Three wires, each 1.3 mm thick and lying side by side, leave a servo through an opening in its end wall, about 6 mm wide and 3.2 mm high, in a wall 1.7 mm thick. The opening is a notch in the lower housing part that the upper part closes when the body is screwed together. Design what goes between wires and wall: tugs on the lead must not reach the solder joints inside, the wires must not chafe or kink at the edge, and dust and splashes should stay out. It is threaded onto the lead beforehand, and the lower part then comes up round it. The servo works from -10 to 50 °C and is built 96,000 times a year.

Because the notch is closed from above, the housing itself can do the clamping. I mould the piece in NBR and make its neck 3.6 mm high for a 3.2 mm opening. Closing the body squeezes it by 0.4 mm, which grips the wires and fills the gap.

The neck is 1.7 mm long, like the wall. A flange 1 mm thick on each side stands 0.6 mm past the neck at both edges, so the wall holds the rubber against a pull in either direction. The wires, though, would be held in the rubber by friction alone if they were only threaded through. The squeeze is 0.4 mm on 2.3 mm of rubber, or 17%, which gives about 0.6 MPa in NBR with a modulus of 3.6 MPa. On 3.9 x 1.7 mm above and below the wires, at a friction of 0.5, that holds some 4 N at a rough reckoning.

Friction alone therefore misses the first need: a tug of 10 N, as when someone unplugs the servo by its lead, would draw the wires through and reach the solder. So I have the wires bonded into the slot over its whole length of 4.9 mm, with a thin, flexible cyanoacrylate that draws in along the grooves between them. It takes on NBR and on PVC but not on silicone, so the lead must be one with PVC insulation. On some 45 mm² of slot wall, 10 N is then only 0.2 MPa. The rubber still gives before it holds: 0.95 mm of it above and below the wires, 13 mm² in all at a shear modulus of 1.2 MPa, lets them move by about 0.6 mm at 10 N. The neck's own grip on the wall ends at some 5 N. The inner flange takes the other 5 N at the roots of its two edges, 6.4 mm² in all, and gives up to 0.4 mm more. Against this 1 mm, the piece is bonded where it leaves the wires 1.5 mm of slack, in an arch above the board, between it and the solder joints; wires that run straight would pass the tug on to the solder first. A jig sets this length before the wires are soldered.

Outside, a short tail carries on to 2.2 mm from the wall and narrows from 6.8 to 6 mm. It keeps the wires off the hard edge and spreads their bend.

The way through is one slot, 3.9 x 1.3 mm, that holds the three wires flat beside each other. A slide in the mould forms it. The flanges' upper edges are rounded by 0.5 mm.

The part in FreeCAD (millimetres):

```python
"""Strain relief."""

import FreeCAD as App
import Part
from FreeCAD import Vector

LENGTH = 40
BASE_H = 4.7
Z_CASE = BASE_H
EDGE_R = 0.5
LIP_T = 0.8
SEAM_PLAY = 0.1
REBATE_RIM = 0.8
REBATE_DEEP = 0.8
NOTCH_W, Z_NOTCH = 6, 2.3  # the lead's way out, from the base's wall up to the floor of the rebate
NOTCH_H = Z_CASE + REBATE_DEEP - Z_NOTCH
INNER_L = LENGTH - 2 * (REBATE_RIM + SEAM_PLAY + LIP_T)
WIRE_D = 1.3
RELIEF_NECK, RELIEF_FLANGE, RELIEF_LAP, RELIEF_TAIL, RELIEF_SQUEEZE = (LENGTH - INNER_L) / 2, 1, 0.6, 2.2, 0.4


def lead_way(length):
    """The slot for three wires side by side, along X."""
    r = WIRE_D / 2
    y = 3 * WIRE_D / 2 - r
    z = NOTCH_H / 2
    a, b = Vector(-length, -y, z - r), Vector(-length, y, z - r)
    c, d = Vector(-length, y, z + r), Vector(-length, -y, z + r)
    outline = Part.Wire([
        Part.LineSegment(a, b).toShape(),
        Part.Arc(b, Vector(-length, y + r, z), c).toShape(),
        Part.LineSegment(c, d).toShape(),
        Part.Arc(d, Vector(-length, -y - r, z), a).toShape(),
    ])
    return Part.Face(outline).extrude(Vector(2 * length, 0, 0))


def flange(x):
    """A flange from x on, with its upper corners rounded."""
    width = NOTCH_W + 2 * RELIEF_LAP
    box = Part.makeBox(RELIEF_FLANGE, width, NOTCH_H, Vector(x, -width / 2, 0))
    corners = [e for e in box.Edges
               if abs(abs(e.CenterOfMass.y) - width / 2) < 1e-4 and abs(e.CenterOfMass.z - NOTCH_H) < 1e-4]
    return box.makeFillet(EDGE_R, corners)


# Drawn free; its neck, from x = 0 inward, is squeezed onto the lead between case and base
# The wires are bonded in along the whole slot, with 1.5 mm of slack left between here and their solder joints
way = lead_way(2 * RELIEF_TAIL)
neck = Part.makeBox(RELIEF_NECK, NOTCH_W, NOTCH_H + RELIEF_SQUEEZE, Vector(0, -NOTCH_W / 2, 0))
tail = Part.Face(Part.makePolygon([
    Vector(-RELIEF_FLANGE, -NOTCH_W / 2 - 0.4, 0),
    Vector(-RELIEF_FLANGE, NOTCH_W / 2 + 0.4, 0),
    Vector(-RELIEF_TAIL, NOTCH_W / 2, 0),
    Vector(-RELIEF_TAIL, -NOTCH_W / 2, 0),
    Vector(-RELIEF_FLANGE, -NOTCH_W / 2 - 0.4, 0),
])).extrude(Vector(0, 0, NOTCH_H - RELIEF_SQUEEZE / 2))
relief = neck.multiFuse([flange(-RELIEF_FLANGE), flange(RELIEF_NECK), tail]).removeSplitter()

result = relief.cut(way).removeSplitter()
Part.show(result)
```
